- Keeps a holding pawl pressed into a cable cutter's toothed rim, and resets it after release.
- Datum: the pawl's shaft axis; heights from the pawl's front face.
- Shaft collar inside the spring: 8 mm diameter.
- Height available: 6.9 mm, up to the cover; at the post only 4.4 mm, up to the fixed handle's cheek.
- Pawl: 5 mm thick, with a 2.1 mm hole 9.3 mm from the axis.
- Fixed post: 8.47 mm diameter, its axis 13 mm from the shaft's. With the pawl engaged, the pawl's hole lies 170° counterclockwise from the post, seen from the front.
- Motion: the pawl turns 8° out of the teeth against the spring, and up to 3° the other way.
- Torque: about 0.1 Nm with the pawl engaged. A thumb 28 mm from the axis must never need more than 10 N, so 0.28 Nm at most.
- Grease and some grit; 10,000 needed yearly.

With a shaft through the middle and a post beside it, a torsion spring fits directly. Its inside diameter is 8.5 mm as fitted, which leaves 0.25 mm a side on the collar.

I take 1.1 mm spring steel wire and 805° of coil as fitted, about 2.2 turns. The coil is under 4 mm high, within the 6.9 mm available. The rate is about 3.6 Nmm per degree. Wound up by 35° when fitted, it gives 0.13 Nm; with the pawl 8° out it gives 0.155 Nm, which is about 5.5 N at the thumb. The program draws the spring as fitted, so it must be made with 35° less: 770° of coil, 8.9 mm inside. Made as drawn, it would not press on the pawl at all.

One leg reaches out 8 mm and turns down 4 mm into the pawl's hole, with a bend radius of 1.5 wire diameters. The other leg is straight and 14 mm long. It lies against the post about 9 mm along, so it can slide there as the spring winds and still has 5 mm to spare. It passes under the handle's cheek there, with its top 4.3 mm above the pawl, which leaves less than 0.1 mm. It may touch, but the leg hardly moves there and the turns have 0.2 mm between them to give, so a touch does no harm.

The part in FreeCAD (millimetres):

```python
"""Release spring, drawn as fitted with the pawl engaged; free, it has 770° of coil.

The origin is on the shaft's axis, 1.1 mm in front of the pawl's front face; z points to the cover.
"""

import math

import FreeCAD as App
import Part
from FreeCAD import Vector


def polar(radius, angle):
    a = math.radians(angle)
    return Vector(radius * math.cos(a), radius * math.sin(a), 0)


RELEASE_SPRING = (1.1, 4.8, 805, 8, 14)
COIL_GAP = 0.1
HOOK_L = 4
HOOK_BEND = 1.5


def torsion_spring(wire, coil_r, turn, hook_leg, rest_leg):
    """One leg hooks into the pawl, the other lies against the post."""
    bend = HOOK_BEND * wire
    coil = Part.makeHelix(wire + COIL_GAP, (wire + COIL_GAP) * turn / 360, coil_r)

    hook_end = Vector(coil_r, -hook_leg, -HOOK_L)
    bend_start = Vector(coil_r, -hook_leg, -bend)
    bend_end = Vector(coil_r, -hook_leg + bend, 0)
    s = bend * math.sqrt(0.5)
    bend_mid = Vector(coil_r, -hook_leg + bend - s, -bend + s)
    hook = [
        Part.LineSegment(hook_end, bend_start).toShape(),
        Part.Arc(bend_start, bend_mid, bend_end).toShape(),
        Part.LineSegment(bend_end, Vector(coil_r, 0, 0)).toShape(),
    ]

    coil_end = coil.Vertexes[-1].Point
    leg_end = coil_end + polar(rest_leg, turn + 90)
    leg = Part.LineSegment(coil_end, leg_end).toShape()
    path = Part.Wire(hook + coil.Edges + [leg])

    profile = Part.Wire(Part.Circle(leg_end, polar(1, turn + 90), wire / 2).toShape())
    return path.makePipeShell([profile], True, False)


result = torsion_spring(*RELEASE_SPRING)
Part.show(result)
```
